This part carries the pusher motor of a survey drone and comes out of the tail together with it for service.

All positions are from the motor's axis. Ahead is a fixed metal ring with a 58 mm bore and four M3 threads on a 57 mm circle, at 45° to the vertical, each in a lug 9 mm wide that reaches 5 mm into the bore. Behind is the motor: four M4 threads, 7 mm deep, on a 30 mm circle at the same angles, a base 46 mm across and a rotating bell of 50 mm. M4 × 8 screws enter the motor from the front.

The M3 screws must be reached from behind, past the bell. The tail's open mouth is 64.5 mm across. Cooling air and three motor leads have to pass through your part.

The propeller pushes forward with up to 70 N and turns with up to 1.8 N m, with constant vibration. We build 300 aircraft a year, one part in each.

Everything here lies in one plane, so a flat disc cut by laser from 3.04 mm 6061-T6 sheet does the job and needs no bending or machining. Tumbling takes off the edges.

The disc is 64 mm across, just small enough to leave by the tail's mouth. It has four 3.4 mm holes on the 57 mm circle, with centres 3.5 mm outside the bell, so a key gets past. Four 4.5 mm holes take the motor's screws, which keep 5 mm of thread in the motor. There is a 12 mm hole in the middle.

Between the screws I cut four slots of 20 × 12 mm. They reach out to a radius of 28 mm, 5 mm beyond the motor's base, and so stay open for air and leads.

Four webs about 13.5 mm wide remain, in line with the screws. Each carries 17.5 N over 13.5 mm, which gives 236 N mm / 17 mm³ = 14 MPa beside the motor's screw. The thickness therefore serves stiffness under vibration more than strength.

CAD program (OpenSCAD, mm):

```openscad
// Motor plate. Comes out of the open tail with the pusher's motor, after four screws that a key reaches beside the bell.

$fn = 96;

M3_HOLE = 3.4;
M4_HOLE = 4.5;
FIREWALL_THICK = 3.04;
FIREWALL_PCD = 57;
MOTOR_PLATE_D = 64;
PUSHER_PCD = 30;

// Four copies on a circle of radius r, the first at angle start
module polar4(r, start = 0) {
    for (i = [0:3])
        rotate(start + i * 90) translate([r, 0]) children();
}

// Slot along y, length over its round ends
module slot(length, width) {
    hull()
        for (s = [-1, 1])
            translate([0, s * (length - width) / 2]) circle(d = width);
}

translate([0, 0, -FIREWALL_THICK])
    linear_extrude(FIREWALL_THICK)
        difference() {
            circle(d = MOTOR_PLATE_D);
            circle(6);
            polar4(FIREWALL_PCD / 2, 45) circle(d = M3_HOLE);
            polar4(PUSHER_PCD / 2, 45) circle(d = M4_HOLE);
            polar4(22) slot(20, 12);  // cooling air and the motor's leads
        }
```
